- Roof of a 22 g camera quadcopter; it locates motors, boards and camera.
- Datum: aircraft centre on the joint with the lower shell; y to the tail, z up, mm.
- Four motors: 6.0 diameter, axes (±20, ±20), tops at z 7.6. Propeller blades sweep radius 17.5 from z 9.4.
- Flight board: z 0 to 0.8, holes 2.8 at (±11.5, ±11.5); 1.4 screws rise there.
- Video board: 19 x 14.4, underside z 3.8, holes 1.4 at x ±7.3, y 4.9 and -5.5.
- Camera: 5 square, back at y -8.9, lens forwards along z 0; its 4.8 holder reaches y -13.05, its 3.3 lens y -14.2.
- Battery socket: 6 wide, z up to 4.2, mouth to the tail at y 16.
- Motor leads: two of 0.55 a motor, side by side along the middle of its arm at z -0.8.
- Video antenna: 0.8 cable, out through the side at x 13, y 3.4, z 1.3, pinched from below by a tongue of the lower shell.
- Lower shell: two tongues per motor, across the arm, rising to z 2.9, with lugs 2.3 wide, reaching 5.15 from its axis, undersides z -1.
- 1 m drops; 0.6 W of heat from the boards.
- 100,000 a year, avoiding side cores.

The shell has to grip everything while staying light, so it is injection moulded in polypropylene with a 0.8 mm skin.

Each motor gets a collar with four ribs, about 5.7 mm across their crests, which crush on the 6.0 mm can over its top 3 mm; a lead-in takes up the last 1 mm of their length. The collar's roof stops the motor and has a 4.1 mm hole round the shaft.

Two U-shaped loops per collar spring over the lugs. They are about 1 mm thick and spread 0.5 mm, at 1.5 x 1.0 x 0.5 / 4.3² = 4% strain, which polypropylene stands. The loops are open below and vented above, so the mould needs no side core.

Bosses 3.6 mm across rest on the flight board. Their 2.6 mm spigots pass through its holes and have 1.1 mm pilots for the screws. The video board presses onto four square pins, 1.6 mm over the corners in 1.4 mm holes. Ribs grip the camera and key it against roll.

A raised tail block clears the battery socket, and three 1.5 mm slots above it let out warm air.

The model, in CadQuery:

```python
"""Upper shell. Here z = 0 lies 15.5 below the joint with the lower shell, so heights are the brief's plus 15.5."""

import math
import cadquery as cq

MOTOR_PITCH = 40
ARM = MOTOR_PITCH / math.sqrt(2)  # centre to motor axis
SEAM = 15.5  # height of the joint between the shells
WALL = 0.8
DRAFT = 1.0
CRUSH, RIB_R = 0.1, 0.3  # crush ribs stand this far into what they grip, on each side
ROTORS = {"front left": (315, -1), "front right": (225, 1), "rear right": (135, -1), "rear left": (45, 1)}
WAIST = 13
HULL_REACH = 31  # the arms close inside the pods
DOME = [(0, 8.1), (6, 7.7), (12, 6.6), (18, 5.5), (24, 4.8), (32, 4.5)]  # radius, ridge above the seam
BELLY = [(0, 4.3), (6, 4.3), (12, 4.3), (18, 4.2), (24, 4.0), (32, 3.8)]  # radius, keel below the seam
ARM_BLEND = 0.6
NOSE_D, NOSE_FRONT, NOSE_BACK, NOSE_EDGE, NOSE_CONE = 8.2, -14.0, -9, 0.5, 0.15
LENS_HOLE_D, LENS_HOLE_DROP = 3.5, 0.7  # the opening is drawn out downwards
TAIL_W, TAIL_FRONT, TAIL_BACK, TAIL_TOP, TAIL_SLOPE, TAIL_LEAN, TAIL_EDGE, TAIL_BLEND = 12.5, 3, 13.6, 23.7, 9, 8, 1.2, 0.6
PORT_W, PORT_TOP = 6.5, 20.0  # opening for the battery socket
LOUVRE_W, LOUVRE_PITCH, LOUVRE_TOP = 1.5, 2.4, 22.4  # three air slots over the socket
COAX_Y, COAX_Z, COAX_NOTCH_W, COAX_GAP = 3.4, 16.8, 1.2, 0.65  # the shells pinch the 0.8 cable in this gap
COMB_AT, COMB_W, COMB_T, COMB_LOW, COMB_SLOT, COMB_TOP = 22.1, 2.8, 0.7, 13.6, 1.0, 15.0  # a fork in each arm grips the motor's two leads
POD_R, POD_TOP, POD_TOP_R, POD_EDGE = 4.6, 23.9, 4.44, 0.55
HUB_HOLE_D = 4.1
SEAT_LENGTH = 4
SEAT_RIB_R = 0.8
BORE_R = 3.64
LEAD_IN = 0.3
VENT_W, VENT_R, VENT_LOW, SIDE_VENT_LOW = 2.7, 3.05, 21.6, 20.0
LOOP_W, LOOP_R, LOOP_TOP, LOOP_BAR, LOOP_LOW, LOOP_EDGE = 4.8, 5.7, 21.2, 14.3, 13.3, 0.3
LOOP_ROOT, LOOP_GAP, TONGUE_PLAY = 18.6, 0.05, 0.2  # the loop is free below its root
MOTOR_D = 6.0
MOTOR_TOP = POD_TOP - WALL
BOARD_T = 0.8
BOARD_TOP = SEAM + BOARD_T
SCREW_PITCH = 23
BOSS_D = 3.6
SPIGOT_D = 2.6
PILOT_D = 1.1
PILOT_TOP = 20.4
PILLAR_TOP = 14.2
LINK_STACK = 3.0
VIDEO_Y = -0.3
VIDEO_Z = BOARD_TOP + LINK_STACK
POST_PITCH, POST_D, POST_HOLE_D = (14.6, 10.4), 1.9, 1.4
CAMERA_W = 5.0
CAMERA_BACK = -8.9
CAMERA_BASE_L = 2.0
HOLDER_FRONT = -13.05
CAMERA_PLAY = 0.1
RIBBON_Z = 17.0
DIAGONALS = [cq.Location((0, 0, 0), (0, 0, 1), way) for way, _ in ROTORS.values()]
PODS = [turn * cq.Location((ARM, 0, 0)) for turn in DIAGONALS]
SCREWS = [cq.Location((x * SCREW_PITCH / 2, y * SCREW_PITCH / 2, 0)) for x in (1, -1) for y in (1, -1)]
POSTS = [cq.Location((x * POST_PITCH[0] / 2, VIDEO_Y + y * POST_PITCH[1] / 2, 0)) for x in (1, -1) for y in (1, -1)]


def lean(height, angle=DRAFT):
    return height * math.tan(math.radians(angle))


def copies(part, places):
    """The part, repeated at each of the places."""
    return cq.Workplane(obj=cq.Compound.makeCompound([part.val().moved(place) for place in places]))


def turned(*points):
    """A solid of revolution about z through (radius, z) points, closed along the axis."""
    outline = [(0, points[0][1]), *points, (0, points[-1][1])]
    return cq.Workplane("XZ").polyline(outline).close().revolve(360, (0, 0, 0), (0, 1, 0))


def drafted(width, length, start, end, at=(0, 0), angle=DRAFT):
    """A block of that plan at height start, which narrows towards height end (or widens, if the angle is negative)."""
    if angle < 0:
        more = lean(abs(end - start), -angle)
        return drafted(width + 2 * more, length + 2 * more, end, start, at, -angle)
    block = cq.Workplane("XY").rect(width, length).extrude(abs(end - start), taper=angle)
    if end < start:
        block = block.rotate((0, 0, 0), (1, 0, 0), 180)
    return block.translate((*at, start))


def crush_rib(tip, root, size=RIB_R):
    """A V-shaped rib on the z axis, crest towards +x and -x, with a lead-in at its lower tip."""
    side = size * math.sqrt(2)
    point, top = tip + 1.3 * size - size / lean(1, 35), root + 1
    reach = lean(top - point, 35)
    wedge = cq.Workplane("XZ").polyline([(0, point), (reach, top), (-reach, top)]).close().extrude(size + 1, both=True)
    return drafted(side, side, tip, root, angle=-0.6).rotate((0, 0, 0), (0, 0, 1), 45).intersect(wedge)


def point_wire(height):
    """A wire that is a single point on the z axis: the tip of a cone."""
    cone = cq.Workplane(obj=cq.Solid.makeCone(1, 0, 1, cq.Vector(0, 0, height - 1)))
    outline = cone.faces("%CONE").val().outerWire()
    return cq.Wire.assembleEdges([edge for edge in outline if all(v.Z > height - 0.5 for v in edge.Vertices())])


def hull(side, inset=0.0):
    """The X-shaped body above (1) or below (-1) the seam, lofted through rings from the seam to the crown; inset gives the room inside."""
    rows = DOME if side > 0 else BELLY
    rows = [(-r, height) for r, height in rows[:0:-1]] + rows
    curve = cq.Edge.makeSpline([cq.Vector(r, height, 0) for r, height in rows], parameters=[r for r, _ in rows])

    def ridge(r):
        return curve.positionAt(r, mode="parameter").y

    def outward(x, y):  # 0 in the middle, 1 on the seam
        return ((x * x - y * y) / WAIST**2) ** 2 + (math.hypot(x, y) / HULL_REACH) ** 12

    def skin(x, y, z):  # 0 on the outer face
        return outward(x, y) + (z / ridge(math.hypot(x, y))) ** 2 - 1

    def seam_radius(turn):
        low, high = 0, HULL_REACH + 1
        for _ in range(50):
            mid = (low + high) / 2
            low, high = (mid, high) if outward(mid * math.cos(turn), mid * math.sin(turn)) < 1 else (low, mid)
        return low

    def point(turn, rise):
        r = math.cos(rise) * (WAIST + (seam_radius(turn) - WAIST) * math.cos(rise))
        x, y = r * math.cos(turn), r * math.sin(turn)
        z = ridge(r) * math.sqrt(1 - outward(x, y)) if rise else 0
        slope = [skin(x + a, y + b, z + c) - skin(x - a, y - b, z - c) for a, b, c in ((0.01, 0, 0), (0, 0.01, 0), (0, 0, 0.01))]
        spot = cq.Vector(x, y, z) - cq.Vector(*slope).normalized() * inset
        return cq.Vector(spot.x, spot.y, SEAM + side * spot.z)

    def ring(rise):  # a left and a right half, with their points closer together along the arms
        def spot(k):
            return point(math.pi * (0.5 + k / 48) + 0.13 * math.sin(math.pi * k / 12), rise)

        across = (spot(0.01) - spot(-0.01)) * 50
        half = cq.Edge.makeSpline(
            [spot(k) for k in range(49)],
            tangents=[across, across * -1],
            parameters=[float(k) for k in range(49)],
            scale=False,
        )
        return cq.Wire.assembleEdges([half, half.rotate(cq.Vector(0, 0, 0), cq.Vector(0, 0, 1), 180)])

    rings = [ring(math.pi / 2 * k / 12) for k in range(12)]
    crown = point_wire(SEAM + side * (ridge(0) - inset))
    return cq.Workplane(obj=cq.Solid.makeLoft([*rings, crown]))


def nose(side, inset=0.0):
    """Half of the camera boss; its face is a shallow cone, for draft."""
    r, front = NOSE_D / 2 - inset, NOSE_FRONT + inset
    rim = front + NOSE_CONE
    profile = cq.Workplane("XY", origin=(0, 0, SEAM)).moveTo(0, front)
    if inset:
        profile = profile.lineTo(r, rim)
    else:
        slope = math.atan2(NOSE_CONE, r)
        trim = NOSE_EDGE * math.tan(math.pi / 4 - slope / 2)
        profile = (
            profile.lineTo(r - trim * math.cos(slope), rim - trim * math.sin(slope))
            .tangentArcPoint((r, rim + trim), relative=False)
        )
    return profile.lineTo(r, NOSE_BACK).lineTo(0, NOSE_BACK).close().revolve(180, (0, 0, 0), (0, -side, 0))


def lens_hole():
    return (
        cq.Workplane("XZ", origin=(0, HOLDER_FRONT + 0.3, SEAM - LENS_HOLE_DROP / 2))
        .slot2D(LENS_HOLE_D + LENS_HOLE_DROP, LENS_HOLE_D, 90)
        .extrude(3)
    )


def tail_block(inset=0.0):
    """The raised block over the battery socket; its top climbs out of the dome towards the tail."""
    half, back, top = TAIL_W / 2 - inset, TAIL_BACK - inset, TAIL_TOP - inset - lean(inset, TAIL_SLOPE)
    height = top - SEAM + 1
    narrow = half - lean(height, TAIL_LEAN)
    section = (
        cq.Workplane("XZ")
        .polyline([(-half, SEAM), (half, SEAM), (narrow, SEAM + height), (-narrow, SEAM + height)])
        .close()
        .extrude(TAIL_BACK + 1, both=True)
    )
    return (
        cq.Workplane("YZ")
        .polyline([(TAIL_FRONT, SEAM), (back, SEAM), (back - lean(top - SEAM, 2), top), (TAIL_FRONT, top - lean(back - TAIL_FRONT, TAIL_SLOPE))])
        .close()
        .extrude(half, both=True)
        .intersect(section)
        .edges()
        .filter(lambda e: e.Center().z > SEAM + 5 and abs(e.Center().x) > 1)
        .fillet(max(TAIL_EDGE - inset, 0.3))
    )


def collar_radius(z):
    return POD_R + (POD_TOP_R - POD_R) * (z - SEAM) / (POD_TOP - SEAM)


def collar():
    return turned((POD_R, SEAM), (collar_radius(POD_TOP - POD_EDGE), POD_TOP - POD_EDGE), (POD_TOP_R - POD_EDGE, POD_TOP))


def loop_cone():
    """The face that the latch loops turn towards the pod."""
    return turned(*((collar_radius(z) + LOOP_GAP, z) for z in (LOOP_LOW - 1, POD_TOP)))


def vent_slot(low):
    """A slot through a pod along y, open upwards from that height."""
    half = [VENT_W / 2 + lean(z - LOOP_BAR) for z in (low, POD_TOP + 1)]
    return (
        cq.Workplane("XZ")
        .polyline([(-half[0], low), (half[0], low), (half[1], POD_TOP + 1), (-half[1], POD_TOP + 1)])
        .close()
        .extrude(LOOP_R + 1, both=True)
    )


def latch_loops():
    """The two U-shaped loops of a collar."""
    half, top = LOOP_W / 2, LOOP_W / 2 - lean(POD_TOP - LOOP_BAR)
    corner = LOOP_BAR - LOOP_LOW - 0.05
    outline = (
        cq.Workplane("XZ")
        .moveTo(corner - half, LOOP_LOW)
        .lineTo(half - corner, LOOP_LOW)
        .tangentArcPoint((half, LOOP_LOW + corner), relative=False)
        .lineTo(half, LOOP_BAR)
        .lineTo(top, POD_TOP)
        .lineTo(-top, POD_TOP)
        .lineTo(-half, LOOP_BAR)
        .lineTo(-half, LOOP_LOW + corner)
        .tangentArcPoint((corner - half, LOOP_LOW), relative=False)
        .close()
        .extrude(LOOP_R + 1, both=True)
    )
    return (
        cq.Workplane("XZ")
        .polyline([(POD_R - 0.6, LOOP_TOP + 0.5), (0, LOOP_TOP + 0.5), (0, LOOP_LOW), (LOOP_R, LOOP_LOW), (LOOP_R, LOOP_BAR)])
        .spline([(LOOP_R - 0.1, 17), (LOOP_R - 0.4, 19.3), (POD_TOP_R + 0.05, LOOP_TOP), (POD_R - 0.6, LOOP_TOP + 0.5)], includeCurrent=True)
        .close()
        .revolve(360, (0, 0, 0), (0, 1, 0))
        .intersect(outline)
        .edges()
        .filter(lambda e: abs(e.Center().y) > BORE_R and abs(e.Center().x) > LOOP_W / 2 - 0.5 and e.Length() > 3)
        .fillet(LOOP_EDGE)
        .cut(vent_slot(LOOP_BAR))
        .cut(turned((BORE_R + 0.5, LOOP_LOW - 1), (BORE_R + 0.5, POD_TOP)))
    )


def collar_hollow():
    """The motor's seat with its four ribs, and the gaps behind the loops, which the tongues of the lower shell fill."""
    seat = turned(
        (BORE_R + 0.15, SEAM - 0.2),
        (BORE_R, SEAM + LEAD_IN),
        (BORE_R - lean(MOTOR_TOP - SEAM, 0.6), MOTOR_TOP),
        (HUB_HOLE_D / 2, MOTOR_TOP),
        (HUB_HOLE_D / 2, POD_TOP + 1),
    )
    rib_places = [turn * cq.Location((MOTOR_D / 2 - CRUSH + SEAT_RIB_R, 0, 0)) for turn in DIAGONALS]
    return (
        loop_cone()
        .intersect(drafted(LOOP_W + 2 * TONGUE_PLAY + 0.1, 3 * LOOP_R, LOOP_LOW - 0.5, LOOP_ROOT, angle=0.6))
        .union(seat)
        .cut(copies(crush_rib(MOTOR_TOP - SEAT_LENGTH, MOTOR_TOP + 0.1, SEAT_RIB_R), rib_places))
    )


def collar_vents():
    """Four notches in the top edge, through which the can shows."""
    return (
        vent_slot(SIDE_VENT_LOW)
        .union(vent_slot(VENT_LOW).rotate((0, 0, 0), (0, 0, 1), 90))
        .cut(turned((VENT_R + lean(POD_TOP - SEAM, 3), SEAM), (VENT_R - lean(2, 3), POD_TOP + 2)))
    )


def tail_port():
    """The opening round the battery socket, and the slots over it through which the dome's warm air leaves."""
    port = drafted(PORT_W + lean(2 * (PORT_TOP - SEAM)), 5, SEAM - 0.1, PORT_TOP, (0, TAIL_BACK))
    for x in (-LOUVRE_PITCH, 0, LOUVRE_PITCH):
        port = port.union(drafted(LOUVRE_W, 4, PORT_TOP - 0.1, LOUVRE_TOP, (x, TAIL_BACK)))
    return port


def lead_comb():
    """Hangs from the roof of an arm, along x; the leads are drawn taut from the motor and pressed into its slot."""
    half = COMB_SLOT / 2
    slot = (
        cq.Workplane("YZ", origin=(COMB_AT, 0, 0))
        .polyline([
            (-half - LEAD_IN, COMB_LOW),
            (half + LEAD_IN, COMB_LOW),
            (half, COMB_LOW + 0.5),
            (half, COMB_TOP),
            (-half, COMB_TOP),
            (-half, COMB_LOW + 0.5),
        ])
        .close()
        .extrude(COMB_T, both=True)
    )
    return drafted(COMB_T, COMB_W, COMB_LOW, POD_TOP, (COMB_AT, 0), angle=-0.6).cut(slot)


def coax_notch():
    return drafted(4, COAX_NOTCH_W, SEAM - 0.1, COAX_Z + COAX_GAP / 2, (WAIST, COAX_Y), angle=0)


def board_post():
    """A post of the video board; the corners of its square pin crush in the board's round hole."""
    shoulder, tip, corner = VIDEO_Z + BOARD_T, VIDEO_Z - 0.5, POST_HOLE_D / 2 + CRUSH
    return (
        cq.Workplane("XY", origin=(0, 0, tip))
        .rect(corner * math.sqrt(2), corner * math.sqrt(2))
        .extrude(shoulder - tip)
        .faces("<Z")
        .edges()
        .chamfer(LEAD_IN, 0.2)
        .union(turned((POST_D / 2, shoulder), (POST_D / 2 + lean(5), shoulder + 5)))
    )


def upper_room():
    """The inside of the upper shell, less its bosses, posts and ribs."""
    inner, rear = CAMERA_W + 2 * CAMERA_PLAY, CAMERA_BACK + CAMERA_PLAY
    room = (
        hull(1, WALL)
        .union(tail_block(WALL))
        .union(nose(1, WALL))
        .cut(copies(collar(), PODS))
        .cut(copies(turned((BOSS_D / 2, BOARD_TOP), (BOSS_D / 2 + lean(8), BOARD_TOP + 8)), SCREWS))  # screw bosses
        .cut(copies(lead_comb(), DIAGONALS))
        .cut(copies(board_post(), POSTS))
    )
    for x in (1, -1):  # ribs that key the camera against roll
        room = room.cut(drafted(WALL, 4.6, BOARD_TOP + 0.1, POD_TOP, (x * (inner + WALL) / 2 + x * 0.02, rear + WALL - 2.15), angle=-1))
    base_y, base_top = CAMERA_BACK - CAMERA_BASE_L / 2, SEAM + CAMERA_W / 2
    for x in (1, -1):
        room = room.cut(crush_rib(BOARD_TOP + 0.15, POD_TOP).translate((x * (CAMERA_W / 2 + RIB_R - CRUSH), base_y, 0)))
    room = room.cut(drafted(WALL, CAMERA_BASE_L + 0.4, base_top, POD_TOP, (0, base_y + 0.3), angle=-1))  # the camera stops level on this
    return room.cut(drafted(inner + WALL, WALL, RIBBON_Z + 0.5, POD_TOP, (0, rear + WALL / 2 + 0.02), angle=-1))


def make_upper_shell():
    body = (
        hull(1)
        .union(copies(collar(), PODS))
        .edges()
        .filter(
            lambda e: e.geomType() == "BSPLINE"
            and e.Center().z > SEAM + 0.5
            and math.hypot(e.Center().x, e.Center().y) > ARM - POD_R - 1
        )
        .fillet(ARM_BLEND)
    )

    tail = tail_block()
    old_edges = cq.Compound.makeCompound(body.edges().vals() + tail.edges().vals())

    def meets_tail(edge):  # the edges where the tail block comes out of the dome
        middle = cq.Vertex.makeVertex(*edge.positionAt(0.5).toTuple())
        return edge.Center().z > SEAM + 0.5 and middle.distance(old_edges) > 0.001

    shell = (
        body.union(tail)
        .edges()
        .filter(meets_tail)
        .fillet(TAIL_BLEND)
        .union(nose(1))
        .cut(upper_room())
        .union(copies(latch_loops(), PODS))
        .cut(copies(collar_hollow(), PODS))
        .cut(copies(collar_vents(), PODS))
    )

    below_seam = cq.Workplane("XY").box(80, 80, SEAM, centered=(True, True, False))
    shell = shell.union(copies(lead_comb().intersect(below_seam), DIAGONALS))

    # spigots through the flight board, which the motor leads are laid round; pilot holes
    spigot = turned((SPIGOT_D / 2 - 0.2, PILLAR_TOP), (SPIGOT_D / 2, PILLAR_TOP + LEAD_IN), (SPIGOT_D / 2, BOARD_TOP))
    pilot = turned((PILOT_D / 2 + 0.15, PILLAR_TOP), (PILOT_D / 2, PILLAR_TOP + LEAD_IN), (PILOT_D / 2 - 0.05, PILOT_TOP))
    shell = shell.union(copies(spigot, SCREWS)).cut(copies(pilot, SCREWS))

    return shell.cut(lens_hole()).cut(tail_port()).cut(coax_notch())


result = make_upper_shell()
```
